Design the input shaft of a 30:1 worm gearbox, driven straight by a motor at up to 1,400 rpm both ways. Places run from the wheel's middle, positive towards the motor.

The bronze wheel has 30 right-hand teeth, module 2 and 20°, on a 60.3 mm pitch circle, 65 mm outside, with its axis 40 mm away at right angles. One turn must move it by one tooth, 6.316 mm. Bearings sit at 33.5 to 45.5 mm (25 mm bore) and -39.5 to -27.5 mm (17 mm bore). A 25 mm oil seal runs between 50 and 57 mm. The motor's 14 mm shaft, with a 5 mm key, reaches in to 39 mm.

Stall brings 4 Nm, 2,800 N of thrust either way and 1,010 N away from the wheel. At assembly it must lift 3 mm in a tunnel 32.6 mm wide, 36 mm near the front bearing. We need 30,000 a year.

A sliding thread needs a hard, smooth flank. 31CrMoV9 is nitrided without a quench, so the thread is cut before hardening and only polished after it; the journals are ground.

The centre distance leaves 19.68 mm for the pitch diameter. The root is 14.68 mm, and bending there reaches about 110 MPa at stall. The thread keeps its full height for 27 mm, more than the 24 mm over which the wheel reaches its pitch line, then runs out to 14.4 mm necks that free the tool.

The motor's shaft fits a blind 14 F7 socket, so oil can't pass through it. Behind the keyway a 19.5 mm wide, 3 mm long room takes the broach's chips. It lies under the front bearing and leaves 2.5 mm of wall at the thinnest, ample for 4 Nm. The same 25 mm diameter serves bearing and seal. The front shoulder is 30 mm across, which still lets the shaft lift 3 mm.

CAD program (build123d, mm):

```python
"""Worm shaft."""

from math import asin, cos, degrees, pi, radians, sqrt, tan
from build123d import *

NOSE_X, SOCKET_D, SOCKET_KEY, SOCKET_KEY_ACROSS = 66, 14.03, 5, 16.3  # 14 F7, DIN 6885
SOCKET_END_X, CHIP_ROOM_D, CHIP_ROOM_W, SOCKET_DRILL = 35, 19.5, 3, 13
FRONT_SEAT_X, FRONT_SHOULDER_D, TAIL_SEAT_X, TAIL_SHOULDER_D = 33.5, 30, -27.5, 21
FRONT_BEARING = (25, 47, 12, 32)
TAIL_BEARING = (17, 40, 12, 24.4)
TIGHT = 0.01
TAIL_X = TAIL_SEAT_X - TAIL_BEARING[2]
MODULE = 2
PRESSURE_ANGLE = 20
WORM_PITCH_D = 19.68
LEAD_ANGLE = degrees(asin(MODULE / WORM_PITCH_D))
LEAD = pi * MODULE / cos(radians(LEAD_ANGLE))
WORM_TIP_R, WORM_ROOT_R = WORM_PITCH_D / 2 + MODULE, WORM_PITCH_D / 2 - 1.25 * MODULE
ROOT_FLAT = LEAD / 2 - 2.5 * MODULE * tan(radians(PRESSURE_ANGLE))
THREAD_X, TURNS, RUN_OUT_X, RUN_OUT_R, CENTRE_R = 13.5, 7, 19, 7.2, 2


def turned(*profile, on=Plane.XY):
    """A solid of revolution from (radius, height) corners."""
    with BuildPart() as solid:
        with BuildSketch(Plane.XZ):
            Polygon(*profile)
        revolve(axis=Axis.Z)
    return on * Rot(Z=100) * solid.part


def journal(d, end, shoulder, shoulder_d, stock=0):
    """(radius, place) from a shaft's end to the top of its shoulder: lead-in, ground seat and grinding relief."""
    r, way = (d + TIGHT) / 2, 1 if shoulder > end else -1
    return [(r - 0.9, end), (r + stock, end + way * 1.4 * (1 + stock / 0.9)), (r + stock, shoulder - way * (2.5 + 4 * stock)),
            (r - 0.25, shoulder - way * 1.5), (r - 0.25, shoulder), (shoulder_d / 2, shoulder)]


def worm_outline(stock=0):
    """Tail journal, threaded waist and nose journal."""
    waist = [(TAIL_SHOULDER_D / 2, TAIL_SEAT_X + 1), (RUN_OUT_R, -RUN_OUT_X - 4), (RUN_OUT_R, -RUN_OUT_X), (WORM_TIP_R, -THREAD_X), (WORM_TIP_R, THREAD_X),
             (RUN_OUT_R, RUN_OUT_X), (RUN_OUT_R, RUN_OUT_X + 4), (FRONT_SHOULDER_D / 2, FRONT_SEAT_X - 4)]
    return journal(TAIL_BEARING[0], TAIL_X, TAIL_SEAT_X, TAIL_SHOULDER_D, stock), waist, journal(FRONT_BEARING[0], NOSE_X, FRONT_SEAT_X, FRONT_SHOULDER_D, stock)


bore, drill, room = SOCKET_D / 2, SOCKET_DRILL / 2, CHIP_ROOM_D / 2
tail, waist, nose = worm_outline()
deep = WORM_TIP_R + 0.5 - WORM_ROOT_R
mouth = ROOT_FLAT / 2 + deep * tan(radians(PRESSURE_ANGLE))
with BuildPart() as groove:
    with BuildLine():
        Helix(LEAD, LEAD, WORM_PITCH_D / 2)
    with BuildSketch(Plane.XZ):
        Polygon((WORM_ROOT_R, -ROOT_FLAT / 2), (WORM_ROOT_R + deep, -mouth), (WORM_ROOT_R + deep, mouth), (WORM_ROOT_R, ROOT_FLAT / 2))
    sweep(is_frenet=True)
with BuildPart() as worm:
    add(turned((0, TAIL_X + CENTRE_R * sqrt(3)), (CENTRE_R, TAIL_X), *tail, *waist, *reversed(nose), (bore + 0.7, NOSE_X), (bore, NOSE_X - 0.7),
               (bore, SOCKET_END_X + CHIP_ROOM_W), (room, SOCKET_END_X + CHIP_ROOM_W), (room, SOCKET_END_X), (drill, SOCKET_END_X),
               (drill, SOCKET_END_X - 1), (0, SOCKET_END_X - 1 - drill * tan(radians(20)))))
    for turn in range(TURNS):
        add(Pos(Z=(turn - TURNS / 2) * LEAD) * Rot(Z=180) * groove.part, mode=Mode.SUBTRACT)
    with Locations((0, 0, SOCKET_END_X + 1)):
        Box(SOCKET_KEY_ACROSS - bore, SOCKET_KEY, NOSE_X, align=(Align.MIN, Align.CENTER, Align.MIN), mode=Mode.SUBTRACT)

result = worm.part
```
